Each of the four lift motors on our drone is sunk into the end of a hollow plastic boom. Your part lines that hole, so that dirt and loose wires inside the boom cannot reach the spinning motor. With 300 aircraft a year we need 1,200.

The datum is the motor's mounting face on its axis. The motor has a 56 mm rotating bell, four M3 threads on a 25 mm circle, and four 5 mm air holes on a 27 mm circle, midway between the threads. The boom's hole is 64 mm across, and its crown lies 13 mm above the datum. The hole is upright, but the motor's axis leans 5° to one side of the boom, and crosses the hole's axis 7 mm above the datum. The propeller starts 27 mm above it.

Below is a seat with matching holes and a 12 mm opening in the middle. The screws come up through the seat and your part into the motor. Three 2.6 mm leads, in a soft sleeve 9.9 mm across, leave sideways 5.5 mm above the datum, in line with one of the air holes.

Thrust is 64 N and torque 1.5 N m. The motor runs hot.

The floor of this part is clamped between motor and seat, so it must not creep when hot. That rules out plastic, and I turn it from 6061-T6 bar. At 1,200 a year a lathe makes the thin round wall directly, and the cross holes follow in a drill jig.

The outside is 62 mm, which would leave 1 mm to the boom's hole all round if the motor stood upright; with its lean of 5°, about 0.6 mm is left at the closest point. With a wall of 1.2 mm the bore is 59.6 mm, which leaves 1.8 mm beside the bell. The wall rises 18 mm above the mounting face, past the boom's 13 mm crown, and ends 9 mm below the propeller.

The floor is 2 mm thick. It has four 3.4 mm screw holes, and four 5 mm holes under the motor's own air holes, so warm air can leave downward. A 12 mm hole in the middle keeps the floor clear of the shaft's end; the motor's base covers it, so it carries no air.

One 10 mm hole in the side takes the leads in their sleeve, which is glued in with silicone so that it cannot slip out, and they never touch a metal edge. The two outer rims have a 0.3 mm chamfer, the bore's rim and all holes are deburred, and the cup is anodised against weather.

CAD program (CadQuery, mm):

```python
"""Motor cup."""

import cadquery as cq

M3_HOLE = 3.4
MOTOR_PCD = 25
CUP_D = 62
CUP_WALL = 1.2
CUP_FLOOR = 2
CUP_HIGH = 20
CUP_LEAD = 10
CUP_LEAD_Z = 5.5
CUP_VENT = 12
CUP_EDGE = 0.3
AIR_HOLE = 5
AIR_PCD = 27

cup = (
    cq.Workplane("XY", origin=(0, 0, -CUP_FLOOR))
    .circle(CUP_D / 2)
    .extrude(CUP_HIGH)
    .edges("%CIRCLE")
    .chamfer(CUP_EDGE)
    .faces(">Z")
    .workplane()
    .hole(CUP_D - 2 * CUP_WALL, CUP_HIGH - CUP_FLOOR)
    .faces("<Z")
    .workplane()
    .hole(CUP_VENT)
    .polarArray(MOTOR_PCD / 2, 45, 360, 4)
    .hole(M3_HOLE)
    .polarArray(AIR_PCD / 2, 0, 360, 4)
    .hole(AIR_HOLE)  # the windings' air leaves here
)

# for the motor's leads
lead = cq.Workplane("XZ", origin=(0, 0, CUP_LEAD_Z)).circle(CUP_LEAD / 2).extrude(CUP_D)

result = cup.cut(lead)
```
